Inside a three-jaw chuck, this ring turns the motion of a key into equal movement of all three jaws. Depths run back from the roof of its cavity.

- Cavity: 310 mm across. Hub: 175.97 mm, within 0.013 mm.
- Cover: a collar 194 mm across carries the ring from behind, at 17.6 mm.
- Jaws: teeth 5.8 mm wide at 12 mm pitch, reaching 5 mm deep. Their flanks have radii of 88 mm (outer) and 160 mm (inner). One turn moves them 12 mm.
- Jaw travel: 106 mm, with two teeth of each jaw always engaged.
- Pinions: three, axes at 36.5 mm, 10 bevel teeth of module 3.5, profile shift 0.35, between radii 98 and 122.5 mm. Seven turns to one of the ring.
- Key torque 200 N m on one pinion; total grip about 50 kN.
- The jaws must not slacken by themselves.
- 150 a year.

Seven to one against 10 teeth means 70 bevel teeth. At 200 N m they carry about 12.7 kN, so I choose 16MnCr5, case hardened. A rolled ring saves boring out a solid disc.

The thread is 6 mm wide and 6 mm high, with a 6 mm groove that gives the jaw teeth 0.2 mm of play and 1 mm under their tips. It runs for 4⅔ turns, drawn as 28 tangent arcs of 60 degrees, which a milling machine follows directly. Its lead angle is at most about 1.2 degrees, so friction locks it.

Bore, faces and spiral are ground after hardening, because their errors reach the work. The 176 mm bore has 0.03 mm of nominal play on the hub, while the 309 mm rim stays 0.5 mm clear of the cavity. Behind, a hub face at 17.5 mm runs on the collar with 0.1 mm of end play. Radii of 1.25 mm ease the roots of the bevel teeth.

CAD program (CadQuery, mm):

```python
"""Scroll."""

from math import cos, pi, radians, sin, tan
import cadquery as cq

CAVITY_Z = -33.5
HUB_D = 176
SCROLL_D, SCROLL_PITCH, SPIRAL_R, SPIRAL_ARCS, SPIRAL_H = 309, 12, 94, 28, 6
SCROLL_HUB_T = 17.5
SCROLL_WEB_T = 13
ROOT_FILLET = 1.25
BEVEL_M = 3.5
PINION_TEETH = 10
SCROLL_TEETH = 70
BEVEL_SHIFT = 0.35
BEVEL_IN = 98
BEVEL_OUT = BEVEL_M * SCROLL_TEETH / 2
BEVEL_TAPER = BEVEL_IN / BEVEL_OUT
PINION_Z = -70
APEX_Z = PINION_Z - CAVITY_Z


def polar(r, angle):
    return cq.Vector(r * cos(radians(angle)), r * sin(radians(angle)))


def turned(*section):
    """A solid of revolution from its half section, (r, z)."""
    return cq.Workplane("XZ").polyline(section).close().revolve(360, (0, 0, 0), (0, 1, 0))


def rack_gap(module):
    """One gap of a 20 degree rack: (along, depth under the datum line)."""
    side = [(module * (pi / 4 - k * tan(radians(20))), module * k) for k in (-1.25, 1.25)]
    return side + [(-along, depth) for along, depth in side[::-1]]


def spiral():
    """The middle of the scroll's thread as tangent arcs of 60 degrees: (centre, radius, start angle)."""
    step = SCROLL_PITCH / 6
    return [(polar(step, 60 * k + 120), SPIRAL_R + step * (k + 0.5), 60 * k) for k in range(SPIRAL_ARCS)]


def spiral_thread():
    """The scroll's thread with round ends, from its crest at z = 0 down."""
    half = SCROLL_PITCH / 4
    arcs = spiral()

    centre, radius, start = arcs[0]
    first = centre + polar(radius + half, start)
    first_tip = centre + polar(radius, start) + polar(half, start - 90)
    outline = cq.Workplane("XY").moveTo(first.x, first.y)
    for centre, radius, start in arcs:
        r = radius + half
        outline = outline.threePointArc(centre + polar(r, start + 30), centre + polar(r, start + 60))

    # round outer end, then back along the inner side
    last_tip = centre + polar(radius, start + 60) + polar(half, start + 150)
    outline = outline.threePointArc(last_tip, centre + polar(radius - half, start + 60))
    for centre, radius, start in reversed(arcs):
        r = radius - half
        outline = outline.threePointArc(centre + polar(r, start + 30), centre + polar(r, start))
    return outline.threePointArc(first_tip, first).close().extrude(-SPIRAL_H)


def scroll_section():
    """The body under the spiral, whose crest is z = 0; the tips of the bevel teeth lie on a cone behind."""
    hub, rim, tip = HUB_D / 2, SCROLL_D / 2, BEVEL_M * (PINION_TEETH / 2 + BEVEL_SHIFT - 1)
    return [(hub, -SCROLL_HUB_T), (BEVEL_IN, -SCROLL_HUB_T), (BEVEL_IN, APEX_Z + tip * BEVEL_TAPER), (BEVEL_OUT, APEX_Z + tip),
            (BEVEL_OUT, -SCROLL_WEB_T), (rim, -SCROLL_WEB_T), (rim, -SPIRAL_H), (hub, -SPIRAL_H)]


sections = []
for r in (BEVEL_IN - 1, BEVEL_OUT + 1):
    module = 2 * r / SCROLL_TEETH
    points = rack_gap(module)
    section = cq.Sketch().polygon(points + points[:1]).vertices(">Y").fillet(ROOT_FILLET).reset()
    z = APEX_Z + module * (PINION_TEETH / 2 + BEVEL_SHIFT)
    sections.append(section.moved(cq.Location(cq.Vector(0, z, r))))
gap = cq.Workplane("YZ").placeSketch(*sections).loft(ruled=True)
gaps = cq.Workplane("XY").polarArray(0, 0, 360, SCROLL_TEETH).eachpoint(gap.val())

result = turned(*scroll_section()).union(spiral_thread()).cut(gaps)
```
